A battery vehicle charges itself by backing up to spring plungers at 48 V and 30 A. Design what holds its two brass contacts and keeps them insulated from the chassis.

Datum: the floor plate's top, the centreline, and the plane on which the contacts' heads seat. The heads are 24 mm across, 22 mm either side of the centreline and 46 mm up. Each has an M8 stud, 41 mm long, pointing inboard for a washer, nuts and a cable lug, 19 mm in all. The plungers press with up to 50 N each.

A steel bumper strip stands 4 mm outboard of the datum plane, 25 mm high. The cover's window is 90 mm wide and reaches 66 mm up. The floor plate has two M6 threads, 36 mm inboard and 36 mm either side.

We need 200 a year.

Insulation and stiffness both point to a solid plastic block. Acetal machines cleanly and takes up little water. At 200 a year I mill it from plate and avoid a mould.

It is an L, 90 mm wide to fill the window. The upright is 20 mm thick and 64 mm high, with 9 mm holes for the studs. That leaves 21 mm of stud for the 19 mm of terminal parts. The contacts' heads stand 20 mm apart and 9 mm above the steel strip.

Both plungers together bend the upright's root with 100 N x 46 mm, under 1 MPa. The foot, 48 mm deep and 12 mm thick, reaches 12 mm past its screws, which then hold about 190 N each against tipping.

Acetal creeps under a screw head. The foot's holes are therefore 9.2 mm, for steel sleeves that carry the clamping force. Each screw needs a 12 mm washer, which laps the foot by 1.4 mm all round and holds it down; a 10 mm cap head alone would lap it by only 0.4 mm.

CAD program (CadQuery, mm):

```python
"""Charge block."""

import cadquery as cq

HEM = 28
SKIN = 2
PLATE = 8
BASE_Z = HEM + SKIN
FLOOR = BASE_Z + PLATE
CHARGE_Y = 22
CHARGE_Z = 84
CHARGE_T = 20
CHARGE_HALF = 45
CHARGE_FOOT = 48
CHARGE_FOOT_T = 12
CHARGE_HIGH = CHARGE_Z + 18 - FLOOR
CHARGE_SLEEVE = 9
CLEARANCE = {3: 3.4, 4: 4.5, 5: 5.5, 6: 6.6, 8: 9, 10: 11}
BOTH = (1, -1)

CHARGE_SCREWS = [(CHARGE_FOOT - 12, s * 36) for s in BOTH]

insulator = (
    cq.Workplane("XZ")
    .polyline(
        [
            (0, 0),
            (CHARGE_FOOT, 0),
            (CHARGE_FOOT, CHARGE_FOOT_T),
            (CHARGE_T, CHARGE_FOOT_T),
            (CHARGE_T, CHARGE_HIGH),
            (0, CHARGE_HIGH),
        ]
    )
    .close()
    .extrude(CHARGE_HALF, both=True)
)

charge_holes = (
    cq.Workplane("YZ")
    .pushPoints([(s * CHARGE_Y, CHARGE_Z - FLOOR) for s in BOTH])
    .circle(CLEARANCE[8] / 2)
    .extrude(CHARGE_T)
)
screw_holes = (
    cq.Workplane("XY")
    .pushPoints(CHARGE_SCREWS)
    .circle((CHARGE_SLEEVE + 0.2) / 2)
    .extrude(CHARGE_FOOT_T)
)

result = insulator.cut(charge_holes).cut(screw_holes)
```
